In a table tennis ball launcher, an upright shaft carries the drive from a horizontal cross shaft up into the ball bowl, where it turns a soft paddle at up to 30 rpm. Measured up from the cross shaft's axis, it meets a mitre gear from 11 to 22.7 mm (bore 8.05 mm, 3 mm cross pin at 19 mm), flanged sintered bushes of 8 mm bore at 55 to 63 mm and 118 to 126 mm, a 10 mm hole in the bowl's floor at about 180 mm, and the paddle's hub from 193 mm, whose socket ends at 211 mm and must be driven yet pull off by hand. The lower bush alone locates the shaft lengthwise; a jam can put the motor's full 1 N m through it, the machine lives indoors, and we need 3,000 a year.

The bushes settle the diameter: 7.95 mm runs in their 8 mm bores and passes the bowl's hole with 1 mm all round. One plain diameter over the whole 200 mm lets me start from bright free-cutting bar, face, chamfer and groove it, then grind it for the bushes. Nickel plating keeps rust off.

Two grooves of 6 mm diameter take E-clips, one on each side of the lower bush. They leave 0.35 mm of end play and hold the shaft both ways without a shoulder. The lower groove is also the weakest section: 1 N m gives 16 × 1,000 / (π × 6³) = 24 MPa in shear. The gear hangs below the bush, and its teeth, at a mean radius of 13 mm, push sideways with 1,000 / 13 = 77 N, 41 mm below the groove; that bends it with 32 × 77 × 41 / (π × 6³) = 149 MPa. Together this is √(149² + 3 × 24²) = 155 MPa, well under the 400 MPa or so at which cold-drawn free-cutting bar yields.

A 3 mm cross hole at 19 mm pins the gear. At the top, a flat 20 mm long, 3.5 mm from the axis, drives the paddle without a fastener. The end chamfers of 0.5 mm lead the shaft into bush and hub.

The model, in CadQuery:

```python
"""Stirrer shaft, upright on the z axis. Heights are from the floor; the cross shaft's axis lies at z = 239."""

import cadquery as cq

DRIVE_AT = (112, 239)
SHAFT_D = 8
JOURNAL_D = 7.95
PIN_D = 3
MITRE_TOE = 11
MITRE_PIN = 19
STIRRER_TOP = 450
STIRRER_CLIPS = [293, 302]
CLIP_GROOVE_D = 6  # DIN 6799
PADDLE_Z = 432
PADDLE_FLAT = 3.5  # from the shaft's axis


def clip_grooves():
    return [(z - 0.03, z + 0.72) for z in STIRRER_CLIPS]


foot = DRIVE_AT[1] + MITRE_TOE
shaft = (
    cq.Workplane("XY", origin=(0, 0, foot))
    .circle(JOURNAL_D / 2)
    .extrude(STIRRER_TOP - foot)
    .faces("<Z or >Z")
    .edges()
    .chamfer(0.5)
)

for z0, z1 in clip_grooves():
    groove = (
        cq.Workplane("XY", origin=(0, 0, z0))
        .circle(SHAFT_D)
        .circle(CLIP_GROOVE_D / 2)
        .extrude(z1 - z0)
    )
    shaft = shaft.cut(groove)

pin_hole = (
    cq.Workplane("YZ", origin=(0, 0, DRIVE_AT[1] + MITRE_PIN))
    .circle(PIN_D / 2)
    .extrude(SHAFT_D, both=True)
)
shaft = shaft.cut(pin_hole)

paddle_flat = cq.Workplane("XY", origin=(PADDLE_FLAT, -SHAFT_D, PADDLE_Z - 2)).box(
    SHAFT_D - PADDLE_FLAT, 2 * SHAFT_D, STIRRER_TOP - (PADDLE_Z - 2), centered=False
)
shaft = shaft.cut(paddle_flat)

result = shaft
```
